- Returns twelve keys, closes their contacts and keeps water off the key board. 20,000 a year.
- Datum: key field centre, z = 0 on the board. Keys are at 17.5 mm pitch, three across and four down.
- A key's back rests at z = 4.7. It must close a contact after 2.0 mm, at 1 to 2 N, and return.
- At 2.2 mm four feet on the key stop at z = 1.0, outside a 6.7 mm radius, with 100 N on 36 mm².
- The contact is a bought conductive pill, 4 x 0.5 mm.
- A frame border, 54.5 x 72 mm outside and 50.4 x 67.9 mm inside, stands at z = 1.2. Water gets inside it.
- Frame lugs 6 mm across reach the board at (±30.5, ±15). A row of solder tails, 16 mm long in y, stands up round (-30.5, 0).
- -30 to +65 °C.

Spring, seal and contact carrier can be one silicone moulding, since silicone stays flexible in the cold. It is compression moulded over the twelve pills.

- **Domes:** 5 mm high, so each is preloaded by 0.3 mm and the key cannot rattle. The pill's face is 2.3 mm above the board, which leaves the 2.0 mm stroke. A cone about 0.5 mm thick buckles to give the snap; I estimate 1.4 to 1.6 N at 40 Shore A, to be tested.
- **Sheet:** 1 mm thick and flat where the feet land, so they press on solid rubber over the board.
- **Seal:** an unbroken bead 0.5 mm high runs under the frame's border, which squeezes it by 0.3 mm.
- **Breathing:** channels 0.4 mm deep on the board side join the domes in each column and open only at the top edge, outside the wet area.

Side notches clear the solder tails.

The part in CadQuery (millimetres):

```python
"""Key mat."""

import cadquery as cq

PITCH = 17.5
KEYS = [((column - 1) * PITCH, (1.5 - row) * PITCH) for row in range(4) for column in range(3)]
TRAVEL = 2
FRAME_W = 55
FRAME_H = 72.5
LUG_D = 6.5
LUG_X, LUG_Y = 30.5, 15
LUGS = [(x, y) for x in (-LUG_X, LUG_X) for y in (-LUG_Y, LUG_Y)]
COLUMNS = [x for x, _ in KEYS[:3]]
MAT_T = 1
BEAD_H = 0.5
DOME_H = 5
PRELOAD = 0.3
PILL_T = 0.5
PILL_Z = TRAVEL + PRELOAD
TAB_W = 10.5
TAB_X = 35.5


def key_plate(thickness, notched, hole=3.5):
    """The mat's flat sheet with its lug holes; notches between the tabs at its sides clear the solder tails."""
    plate = (
        cq.Workplane("XY")
        .rect(FRAME_W, FRAME_H)
        .extrude(thickness)
        .union(cq.Workplane("XY").rect(2 * TAB_X, 2 * LUG_Y + TAB_W).extrude(thickness))
    )
    if notched:
        plate = plate.cut(
            cq.Workplane("XY")
            .pushPoints([(-TAB_X, 0), (TAB_X, 0)])
            .rect(2 * TAB_X - FRAME_W, 2 * LUG_Y - TAB_W)
            .extrude(thickness)
        )
    return (
        plate.edges("|Z")
        .fillet(1.5)
        .faces(">Z")
        .workplane(origin=(0, 0, 0))
        .pushPoints(LUGS)
        .hole(hole)
    )


dome = (
    cq.Workplane("XZ")
    .polyline([(0, PILL_Z + PILL_T), (2.9, PILL_Z + PILL_T), (3, 3.1), (3.8, 3.1), (6.3, 0.5), (6.3, 0), (7, 0), (7, MAT_T),
               (6.55, MAT_T), (4.3, 3.35), (4.25, DOME_H), (0, DOME_H)])
    .close()
    .revolve(360, (0, 0, 0), (0, 1, 0))
)

mat = (
    key_plate(MAT_T, notched=True, hole=LUG_D - 0.3)
    .faces(">Z")
    .workplane(origin=(0, 0, 0))
    .pushPoints(KEYS)
    .hole(2 * 6.7)
)
for x, y in KEYS:
    mat = mat.union(dome.translate((x, y, 0)))

# an unbroken bead seals against the frame's border
bead = (
    cq.Workplane("XY", origin=(0, 0, MAT_T))
    .rect(FRAME_W - 1.5, FRAME_H - 1.5)
    .extrude(BEAD_H)
    .edges("|Z")
    .fillet(2.5)
    .cut(
        cq.Workplane("XY", origin=(0, 0, MAT_T))
        .rect(FRAME_W - 3.5, FRAME_H - 3.5)
        .extrude(BEAD_H)
        .edges("|Z")
        .fillet(1.5)
    )
)
mat = mat.union(bead)

# air channels let the domes breathe, and open only at the top, in the dry room
channels = (
    cq.Workplane("XY")
    .pushPoints([(x, KEYS[-1][1] + FRAME_H / 2) for x in COLUMNS])
    .rect(1.5, FRAME_H)
    .extrude(0.4)
)
mat = mat.cut(channels)

result = mat
```
